A service door in a floor scrubber's rear wall needs something to shut against along its two upright edges, and the slit between door and wall must be closed from behind. The wall is 2 mm steel sheet with an opening 390 mm wide. The opening reaches 319 mm above a bend, where the wall turns by 12° to run straight down, and goes on below it. The door is 384 mm wide, 360 high and 2 mm thick, and its outer face lies 24 mm inside the wall's outer face above the bend. Its foot is 46 mm below the bend, and its hinge line 4 mm above its foot.

Along the opening's head the wall is folded inward, 36 mm deep, and that fold ends 177 mm each side of centre. The part takes the push of a hand on the door, and hose water. Each machine has one on the left and one on the right, so 600 a year.

An angle folded from 2 mm S235 gives both things at once. Its web runs inward from the wall, flush with the opening's edge, and closes the slit. Its flange turns 15 mm toward the door and is the stop.

The door's inner face lies 26 mm in, and the flange's face 26.2. That 0.2 mm keeps door and stop from fighting over the last bit of travel. The flange overlaps the door by 12 mm and ends 180 mm from centre, 3 mm clear of the folded head.

It is 360 mm long and starts 37 mm below the wall's bend. A plain angle that starts 2 mm above the bend is 39 mm shorter and needs no cut, but it leaves the lowest 48 mm of each door edge with no stop, and the 3 mm slit there lets hose water in. Below the bend the web's front edge is cut back along the wall, by 8 mm at the end. The last 9 mm of the door's edge stays open, because the door's foot swings inward there.

With its cut foot, the part can't serve the other side when turned end for end. So its blank is bent one way for the left and the other way for the right; one blank and one bend still cover all 600. The program draws the left one. It is welded behind the wall and powder coated with it.

CAD program (FreeCAD, mm):

```python
"""Left door jamb, drawn lying down: x runs up the wall from 162.5 above its bend, y sideways from the opening's centre, z outward from the wall's outer face. The right one is its mirror image."""

import math

import FreeCAD as App
import Part
from FreeCAD import Vector

SKIN_T = 2
DOORWAY = (319, 195)
DOOR_SET_IN = 24
BACK_LEAN, JAMB_FOOT = 12, 37  # the wall's turn at its bend, and how far the jamb reaches below that


def bent_angle(x, a, b, c, t, r):
    """Face across x of a sheet of thickness t that lies outside the path a, b, c (in y, z), down and then towards -y, with a bend of inside radius r."""
    cy, cz = b[0] - r, b[1] + r  # the bend's centre
    k = math.sqrt(0.5)

    def arc(radius):
        return Part.Arc(
            Vector(x, cy + radius, cz),
            Vector(x, cy + radius * k, cz - radius * k),
            Vector(x, cy, cz - radius),
        ).toShape()

    def line(p, q):
        return Part.LineSegment(Vector(x, *p), Vector(x, *q)).toShape()

    return Part.Face(Part.Wire([
        line(a, (b[0], cz)),
        arc(r),
        line((cy, b[1]), c),
        line(c, (c[0], c[1] - t)),
        line((c[0], c[1] - t), (cy, b[1] - t)),
        arc(r + t),
        line((b[0] + t, cz), (a[0] + t, a[1])),
        line((a[0] + t, a[1]), a),
    ]))


(top, half), stop = DOORWAY, -DOOR_SET_IN - SKIN_T - 0.2
knee = -top / 2 - 3  # the wall's bend

# the door shuts on its flange
profile = bent_angle(knee - JAMB_FOOT, (half, -SKIN_T), (half, stop), (half - 15, stop), SKIN_T, SKIN_T)
jamb = profile.extrude(Vector(top / 2 + 1 - (knee - JAMB_FOOT), 0, 0))

# the web follows the wall below its bend
bend = App.Placement(Vector(knee, 0, -SKIN_T), App.Rotation(Vector(0, 1, 0), -BACK_LEAN))
waste = Part.makeBox(JAMB_FOOT + 20, SKIN_T + 2, 20, Vector(-JAMB_FOOT - 10, half - 1, 0))
jamb = jamb.cut(waste.transformed(bend.toMatrix()))

result = jamb
Part.show(result)
```
